Function: take the slow turn from a wobbling gear and pass it to a cam shaft, up to 0.053 N m. Datum is the reducer's apex on the axis, z forward.

The wobbling gear lies behind. Its inner ring has 56 vee teeth of 60°, domed by 13° and tilted by 3°, from radius 3 to 4 mm; this part must gain one tooth on it each turn. Round the part is a standing bore of 8 mm.

It runs in a ball bearing, 5 × 8 × 2 mm, from z 0.5 to 2.5. A shim of 0.05 to 0.35 mm goes between its front end and the next bearing's face at z 4.1. The crank's nose bearing, 4 mm across, sits inside from z −0.25 to 0.95.

The cam's shaft enters from the front: 3.994 mm round, then a 3.19 mm square with 0.8 mm corners from z 2.85 back to 1.9, with an M1.6 thread in its end. It must come apart again. 80 a year.

Nearly all of the space is taken by shafts and bearings, so this part is thin, and I make it of 42CrMo4. It has 57 teeth, one more than its mate, on a face hollow by 13 − 3 = 10°. The rim is 7.6 mm across, which leaves 0.2 mm in the standing bore.

The hub fits inside the 5 mm bearing and round the 4 mm shaft, so its wall is 0.5 mm. Torque alone shears it by only 53 / (2π × 2.25² × 0.5) = 3 MPa. A square socket of 3.2 mm drives the shaft.

Between that socket and the nose bearing's seat is a floor of 0.7 mm. It holds an M1.6 countersunk screw, put in from behind, so one screw frees the cam. The hub ends at z 3.9 to leave room for the shim.

Hub and square are made first. Then the part is held by the hub while the bearing seat and teeth are cut, which keeps them true to it.

The model, in FreeCAD:

```python
"""Output gear. Its origin is the apex; the teeth face back, toward the wobbling gear, and the hub takes the cam's journal and square."""

import math
import FreeCAD as App
import Part
from FreeCAD import Vector

HINGE_Z = 40.3
CLOSE = 0.006  # play on the diameter of a bearing's sliding ring, here the nose bearing's outer one; each seat is made to suit its ring
GRIP = 0.0007  # interference of a bearing's pressed ring, here the inner one on the hub, as a share of its diameter: this takes at most 0.004 of the 0.005 to 0.01 of radial play
LEAD_IN, LEAD_STEP, EDGE = 0.3, 0.15, 0.1  # a lead-in is 45 degrees, or rises by the step where the wall is thin
MINI_SUNK = 0.05
KEY_CLEAR = 1.8
# inner: where the rings face each other; beside each bearing stand its load at the joint's peak torque and its static rating
CAM_BEARING_BORE, CAM_BEARING_W = 4, 2.5  # 618/4: 155 of 225 N
HUB_BEARING_BORE, HUB_BEARING_INNER = 5, 5.8  # MR85: 80 of 120 N
PILOT_BEARING_D = 4  # 681X, on the crank's nose: 17 of 33 N
SHIM_T = 0.2
CAM_BACK = -3.8
SQUARE = 3.2
SQUARE_R = 0.8
SQUARE_L = 0.95
CAM_SCREW_HEAD = 2.4
APEX_Z = 29.7
OUTPUT_TEETH = 57
PITCH_CONE = 10
TOOTH_ANGLE, TOOTH_TIP = 60, 0.72  # the tip, as a share of a full vee's height over the pitch cone
INNER_THIN = 0.025
DRIVE_FRONT = HINGE_Z + CAM_BACK - SHIM_T
FRONT = DRIVE_FRONT - APEX_Z
CAM_BEARING_UP = FRONT - CAM_BEARING_W
HUB_BEARING_UP = 0.5
OUTPUT_D, OUTPUT_BORE, OUTPUT_FACE, OUTPUT_BACK = 7.6, 6.2, -0.3, 0.3
PILOT_FLOOR = 1.05
HUB_END, SQUARE_FLOOR = CAM_BEARING_UP - SHIM_T, 1.75


def grip(d):
    """The interference of a bearing's pressed ring."""
    return round(d * GRIP, 3)


def section(*points):
    """A half section, as (radius, z) corners, for revolving about z."""
    corners = [Vector(r, 0, z) for r, z in points]
    return Part.Face(Part.makePolygon(corners + corners[:1]))


def crown(teeth, cone, thin):
    """A ring of vee teeth that point up: how far its roots and tips fall for each mm of radius, and how far a flank leans."""
    pitch, vee = math.tan(math.radians(cone)), math.tan(math.radians(TOOTH_ANGLE / 2))
    flank = vee / math.sqrt(1 - (vee * pitch) ** 2)
    height = math.pi / (2 * teeth * flank)
    return pitch + height * (1 + thin), pitch - height * TOOTH_TIP, flank


OUTPUT_CROWN = crown(OUTPUT_TEETH, -PITCH_CONE, INNER_THIN)


def tooth_gap(teeth, inner, outer, up=1):
    """One vee gap along x, between two radii; its root runs toward the apex."""
    root_fall, tip_fall, flank = teeth
    ends = []
    for x in (inner, outer):
        root, top = -x * root_fall, 0.01 - x * tip_fall
        half = (top - root) * flank
        corners = [Vector(x, 0, up * root), Vector(x, half, up * top), Vector(x, -half, up * top)]
        ends.append(Part.makePolygon(corners + corners[:1]))
    return Part.makeLoft(ends, True, True)


inner, rim, hub, pilot, bore = OUTPUT_BORE / 2, OUTPUT_D / 2, (HUB_BEARING_BORE + grip(HUB_BEARING_BORE)) / 2, (PILOT_BEARING_D + CLOSE) / 2, CAM_BEARING_BORE / 2
tip, mouth = OUTPUT_CROWN[1], SQUARE_FLOOR + SQUARE_L
key, sink = KEY_CLEAR / 2, CAM_SCREW_HEAD / 2 + MINI_SUNK

gear = section((key, PILOT_FLOOR + sink - key), (sink, PILOT_FLOOR),
               (pilot, PILOT_FLOOR), (pilot, OUTPUT_FACE + LEAD_IN), (pilot + LEAD_STEP, OUTPUT_FACE), (inner, OUTPUT_FACE), (inner, inner * tip),
               (rim, rim * tip), (rim, OUTPUT_BACK), (HUB_BEARING_INNER / 2, HUB_BEARING_UP), (hub, HUB_BEARING_UP),
               (hub, HUB_END - LEAD_IN), (hub - LEAD_STEP, HUB_END), (bore + EDGE, HUB_END), (bore, HUB_END - LEAD_IN), (bore, mouth), (key, mouth))
gear = gear.revolve(Vector(0, 0, 0), Vector(0, 0, 1), 360)

square = Part.makeBox(SQUARE, SQUARE, SQUARE_L, Vector(-SQUARE / 2, -SQUARE / 2, SQUARE_FLOOR))
square = square.makeFillet(SQUARE_R, [e for e in square.Edges if e.BoundBox.ZLength > SQUARE_L / 2])
gear = gear.cut(square)

gap = tooth_gap(OUTPUT_CROWN, inner - EDGE, rim + EDGE, up=-1)
gear = gear.cut([gap.rotated(Vector(0, 0, 0), Vector(0, 0, 1), i * 360 / OUTPUT_TEETH) for i in range(OUTPUT_TEETH)])

result = gear
Part.show(result)
```
